The upper plate of a lapping machine is turned from beneath, by a slotted drum on a long shaft in the machine's centre. Design that shaft. Heights in mm are from the lower face of its gear wheel.

- Wheel: bore 35, z 0 to 42, then a loose spacer to z 51. Keys follow DIN 6885.
- Lower ball bearing 35 × 72 × 17, z 51 to 68. Both its rings turn under load.
- Upper ball bearing 40 × 68 × 15, z 672 to 687. On it stand a seal sleeve to z 725 and the drum to z 787, both of bore 40.
- From z 69 to 665 the shaft passes through a hollow one with a bore of 42, which turns at another speed. It is inserted from above.
- Each stack is drawn together by a washer on its outer end.
- 185 N m in lapping at 20 rpm; 580 N m for a moment if the plates jam.
- 60 a year.

The jam decides the keys. At the wheel, a single key 10 × 8 × 36 would bear 580,000/17.5/(26 × 3) = 425 MPa, so there are two, opposite each other; one taking two thirds bears 283. The drum's seat is longer and thicker, and one key 12 × 8 × 56 bears 220 there.

The shaft is C45, turned between centres and ground on its seats. Inside the hollow shaft it is 39 in diameter, which leaves 1.5 all round, but for a short shoulder at the lower bearing.

A collar of 46, 5 high, stops the upper bearing. It stands 2 above the hollow shaft's end, and everything below it is thin enough to go in from above. The lower bearing's ring is pressed on against a shoulder of 41, from z 68 to 71, because a loose ring would creep under a turning load. A plain step from 35 to 39 would be too low: it is 2 high, and the rounded corner of the ring may take up to 2, so the washer's pull could be left with no flat to bear on. The shoulder gives the ring a flat of at least 1, still goes in through the bore of 42, and clears it by 0.5 all round. The 42 that bearing tables ask for would not go in.

Both ends have an M12 thread 28 deep. The shaft stops 1 short of wheel and drum, so each washer clamps the hub and not the shaft.

The part in CadQuery (millimetres):

```python
"""Drum shaft. The screw in its top draws drum, seal sleeve and upper bearing against the collar.

The part's z = 0 is the shaft's lower end, 1 above the lower face of the gear wheel.
The heights below are the machine's, in which that face lies at 368.
"""

import cadquery as cq

JOURNAL_FIT = 0.015  # m5 under a bearing's inner ring
RING_SLIP = 0.02
SLIP_FIT = 0.025  # g6 in the H7 bore of a keyed hub
KEY_FIT = 0.02  # N9 across a keyseat
RELIEF_W, RELIEF_DEEP = 3, 0.3  # run-out for the grinding wheel at a shoulder
DRUM_CAP = 1155
DRUM_LOWER_BEARING_Z = 419
DRUM_UPPER_BEARING_Z = 1040
DRUM_SHAFT_D = 40
DRUM_TAIL_D = 35
DRUM_HUB_Z = 368
DRUM_COLLAR = (46, 5)
DRUM_SHOULDER = (41, 3)  # stops the lower bearing, and passes the hollow shaft's bore of 42
DRUM_SHAFT_Z = DRUM_HUB_Z + 1
END_SCREW = 12
END_HOLE = 28
KEYS = {35: (10, 8, 5), 40: (12, 8, 5)}  # DIN 6885
BEARINGS = {"6207": (35, 72, 17)}
EDGE = 1


def keyseat(d, middle, long, turn=0):
    wide, high, sunk = KEYS[d]
    return (
        cq.Workplane("YZ", origin=(d / 2 - sunk, 0, middle))
        .slot2D(long, wide - KEY_FIT, 90)
        .extrude(high)
        .rotate((0, 0, 0), (0, 0, 1), turn)
    )


SHAFT_KEYS = [(DRUM_TAIL_D, 390, 36), (DRUM_TAIL_D, 390, 36, 180), (DRUM_SHAFT_D, 1123, 56)]

lower, (collar, collar_h) = DRUM_LOWER_BEARING_Z + BEARINGS["6207"][2], DRUM_COLLAR
shoulder, shoulder_h = DRUM_SHOULDER
top = DRUM_CAP - 1
tail_d = DRUM_TAIL_D - SLIP_FIT
journal_d = DRUM_TAIL_D + JOURNAL_FIT
upper_d = DRUM_SHAFT_D - RING_SLIP

# Half the section, through (diameter, height)
section = [
    (0, DRUM_SHAFT_Z),
    (tail_d - 2 * EDGE, DRUM_SHAFT_Z),
    (tail_d, DRUM_SHAFT_Z + EDGE),
    (tail_d, DRUM_LOWER_BEARING_Z),
    (journal_d, DRUM_LOWER_BEARING_Z),
    (journal_d, lower - RELIEF_W),
    (DRUM_TAIL_D - 2 * RELIEF_DEEP, lower - RELIEF_W),
    (DRUM_TAIL_D - 2 * RELIEF_DEEP, lower),
    (shoulder, lower),
    (shoulder, lower + shoulder_h),
    (DRUM_SHAFT_D - 1, lower + shoulder_h),
    (DRUM_SHAFT_D - 1, DRUM_UPPER_BEARING_Z - collar_h),
    (collar, DRUM_UPPER_BEARING_Z - collar_h),
    (collar, DRUM_UPPER_BEARING_Z),
    (DRUM_SHAFT_D - 2 * RELIEF_DEEP, DRUM_UPPER_BEARING_Z),
    (DRUM_SHAFT_D - 2 * RELIEF_DEEP, DRUM_UPPER_BEARING_Z + RELIEF_W),
    (upper_d, DRUM_UPPER_BEARING_Z + RELIEF_W),
    (upper_d, top - EDGE),
    (upper_d - 2 * EDGE, top),
    (0, top),
]

part = (
    cq.Workplane("XZ")
    .polyline([(d / 2, z - DRUM_SHAFT_Z) for d, z in section])
    .close()
    .revolve(360, (0, 0, 0), (0, 1, 0))
)
for d, z, long, *turn in SHAFT_KEYS:
    part = part.cut(keyseat(d, z - DRUM_SHAFT_Z, long, *turn))

result = (
    part.faces("<Z").workplane(origin=(0, 0, 0)).hole(END_SCREW, END_HOLE)
    .faces(">Z").workplane(origin=(0, 0, 0)).hole(END_SCREW, END_HOLE)
)
```
